A small toy drives on two wheels over smooth indoor floors, and its hard plastic hubs would spin. Each needs a soft tread.

- Hub: 17 mm across and 6 mm wide. A bead round its middle is 0.8 mm high, 1.6 mm wide at its foot and 1.4 mm at its top.
- Axle height: 11 mm above the floor.
- The wheel runs in a slot 7.4 mm wide.
- Drive: up to 50 mN·m, or 4.5 N at the floor, both ways.
- It must go on by hand without glue, and not creep off sideways when the toy turns on the spot.
- It must not mark floors.
- 400,000 a year.

TPE grips like rubber but is injection moulded in a short cycle without curing, which suits this number.

The axle height sets the outside at 22 mm. I make the bore 16.5 mm, 3% under the hub, so the tyre is stretched and grips all round without glue. The stretch also swells the outside to about 22.4 mm, so on its hub the tyre lifts the axle by up to 0.2 mm, which the toy can bear. About 2.75 mm of wall is left to give a little on the floor.

Stretch alone would let it walk sideways in a turn on the spot. A groove matches the hub's bead, and the tyre snaps over it. At 0.8 mm the bead is low enough to stretch over by hand.

The tread is 6 mm wide, like the hub, and stands 0.1 mm higher in the middle than at its edges. The edges are rounded by 0.8 mm, so they do not catch as the wheel scrubs round. The section is the same from both sides, so it cannot be fitted the wrong way.

The model, in build123d:

```python
"""Tyre. Stretched over the hub's bead."""

from build123d import *

WHEEL_D = 22
WHEEL_W = 6
HUB_D = 17

r, middle = 0.97 * HUB_D / 2, WHEEL_W / 2
with BuildPart() as part:
    with BuildSketch(Plane.XZ) as profile:
        Polygon((r, 0), (WHEEL_D / 2 - 0.1, 0), (WHEEL_D / 2, middle), (WHEEL_D / 2 - 0.1, WHEEL_W), (r, WHEEL_W), (r, middle + 0.8), (r + 0.8, middle + 0.7), (r + 0.8, middle - 0.7), (r, middle - 0.8), align=None)
        fillet(profile.vertices().filter_by(lambda v: abs(v.X - WHEEL_D / 2 + 0.1) < 0.01), 0.8)
    revolve(axis=Axis.Z)

result = part.part
```
